A swinging link needs a bar that carries its shock absorber and its dead stop out to where they meet a pad at each end of the swing. Datum is the machined seat on the link's outer face, 43 mm across. From there an M33x2 thread runs through the link, 57 mm long. A fitting washer, 41 mm outside and 1 to 2 mm thick (nominally 1.5), lies on the seat and sets how far the bar reaches.

The bar's far end must stand 93 mm beyond the seat, through the link. The absorber is threaded M20x1.5 all along, is 88 mm long and stands 12 mm out of that end. A hardened collar of 30 mm diameter screws on it and is tightened against the bar.

Braking puts 2.2 kN on the bar on average, and the arm then rests on it with up to 1.7 kN. Coolant reaches it. 500 a year.

The washer sets the reach, so the bar needs a head that pulls down hard on it. I make the head 41 mm across and 8 mm high, with an 8 mm hexagon socket.

The M33x2 thread starts 4 mm under the head, behind a relief, and ends with the link's wall. Beyond that the bar is 30 mm, the same as the collar. Its end lies 94.5 mm under the head: 93 plus the nominal washer.

The absorber's hole is tapped from that end and is 82 mm deep, 6 mm more than the absorber needs. A 5 mm wall remains round it. The ring of 393 mm² takes 2.2 kN at about 6 N/mm², so plain C45 does. Everything but the socket is round about one axis and is turned; the socket is broached.

The part in build123d (millimetres):

```python
"""Stop bar. Its head bears on z = 0; the shock absorber is screwed into its end."""

from math import cos, radians, sin
from build123d import *

def polar(radius, angle, centre=(0, 0)):
    return (centre[0] + radius * cos(radians(angle)), centre[1] + radius * sin(radians(angle)))


def circle_of(radius, count, start=0, centre=(0, 0)):
    return [polar(radius, start + k * 360 / count, centre) for k in range(count)]


STOCK = 3
LINK_FACE, LINK_BACK = 55, -5  # the link's outer face as cast, and its back, from the plane of its pivots
STOP_REACH = 108
STOP_THREAD = 33
STOP_D = 30
STOP_HEAD_D = 41
STOP_HEAD = 8
STOP_SOCKET = 8
STOP_COLLAR = 57
DAMPER_D = 20
DAMPER_LENGTH = 88
STRIKE = 10
SHIM = 1.5
SUNK = SHIM - STOCK  # where the head bears, from the link's outer face as cast
CUT = Mode.SUBTRACT


def outline(points, corner=0):
    with BuildSketch(mode=Mode.PRIVATE) as sketch:
        with BuildLine():
            if corner:
                FilletPolyline(*points, radius=corner, close=True)
            else:
                Polyline(*points, close=True)
        make_face()
    return sketch.sketch


def slab(sketch, low, high, mode=Mode.ADD, plane=Plane.XY):
    extrude(plane.offset(low) * sketch, amount=high - low, dir=plane.z_dir, mode=mode)


def rounds(places, d, low, high, mode=Mode.ADD, plane=Plane.XY):
    with Locations(*[plane.offset(low).location * Pos(*place) for place in places]):
        Cylinder(d / 2, high - low, align=(Align.CENTER, Align.CENTER, Align.MIN), mode=mode)


def holes(places, d, low, high, plane=Plane.XY):
    rounds(places, d, low, high, CUT, plane)


def hexagon(across, low, high, mode=Mode.ADD, plane=Plane.XY, at=(0, 0)):
    slab(outline(circle_of(across / 2 / cos(radians(30)), 6, centre=at)), low, high, mode, plane)


def turned(profile, mode=Mode.ADD):
    """A body of revolution about z, from (radius, z) points."""
    revolve(Plane.XZ * outline(profile), Axis.Z, mode=mode)


AXIS = [(0, 0)]
STOP_HEAD_V = LINK_FACE + SUNK
STOP_END, STOP_THREAD_END = STRIKE + STOP_COLLAR - STOP_HEAD_V - STOP_REACH, LINK_BACK - STOP_HEAD_V
STOP_RELIEF, STOP_SOCKET_DEPTH, BROACH_ROOM = 4, 8, 3
DAMPER_OUT, DAMPER_ROOM = 12, 6  # the absorber stands so far out of the bar, into the collar; both threads' holes are so much deeper than it needs
BAR_TAP = DAMPER_LENGTH - DAMPER_OUT + DAMPER_ROOM

head, crest, body = STOP_HEAD_D / 2, STOP_THREAD / 2, STOP_D / 2
with BuildPart() as bar:
    turned([(0, STOP_HEAD), (head - 2, STOP_HEAD), (head, STOP_HEAD - 2), (head, 0), (body, 0), (body, -STOP_RELIEF), (crest, -STOP_RELIEF),
            (crest, STOP_THREAD_END + crest - body), (body, STOP_THREAD_END), (body, STOP_END + 1), (body - 1, STOP_END), (0, STOP_END)])
    hexagon(STOP_SOCKET, STOP_HEAD - STOP_SOCKET_DEPTH, STOP_HEAD, CUT)
    holes(AXIS, STOP_SOCKET, -BROACH_ROOM, STOP_HEAD)
    holes(AXIS, DAMPER_D, STOP_END, STOP_END + BAR_TAP)

result = bar.part
```
